A shear's carrier has a leg outside each post of the frame. Bronze pads on the legs run against the posts and stop the carrier from drifting sideways. Design the face that each pad runs on.

1. Pad: 40 × 40 mm. It travels from 17 mm below its rest height to 114 mm above.
2. With the carrier central, the pad's face stands 9.0 mm from the side of the post. The running play should be 0.1 mm. A shim behind the pad, 2 mm as drawn, is chosen on the machine to set it.
3. The pad's middle lies 27 mm behind the post's front face; the post's corners have a radius of 12 mm.
4. Side force: the 6 kN cut acts on a blade raked by 1.5 degrees.
5. The post belongs to a welded frame, and its side may be out of true by some tenths. The lower pair lies partly over the frame's foot, flush with the post.
6. Four to a machine, 400 a year.

The rake turns 6 kN into 6,000 × sin 1.5° = 157 N sideways, or 0.1 MPa on the pad. Almost any steel would carry that. What counts is a true face at the right distance, and the welded post can't offer one.

So I weld on a S355 flat bar and face it flat and upright on the finished frame, 8.9 mm out from where the post's side should stand, which leaves the 0.1 mm of play. Measured from the real side, which may be tenths out, 8.9 mm could use up all the play. The shim behind the pad takes up what error is left. The bar is as wide as the pad, 40 mm. The pad sweeps 40 + 131 = 171 mm, so the way is 172 mm long and set off upward from the pad's rest height by 48 mm, because most of the travel is upward. It has no holes: the weld holds it, and nothing interrupts the running face.

CAD program (OpenSCAD, mm):

```openscad
// Side way, drawn lying down: x points up the post, z away from it.
// z = 0 is the post's side; the origin is at mid-length, 48 mm above the middle of the pad at rest.

$fn = 96;

STAND_X = 1615;
STAND_W = 50;
STAND_OUT = STAND_X + STAND_W / 2;
LEG_IN = 1663;
SIDE_PAD = 40;
SIDE_PAD_T = 12;
PAD_SHIM_T = 2;
SIDE_PLAY = 0.1;
SIDE_WAY_L = 172;
SIDE_WAY_T = LEG_IN - PAD_SHIM_T - SIDE_PAD_T - SIDE_PLAY - STAND_OUT;

translate([-SIDE_WAY_L / 2, -SIDE_PAD / 2, 0])
    cube([SIDE_WAY_L, SIDE_PAD, SIDE_WAY_T]);
```
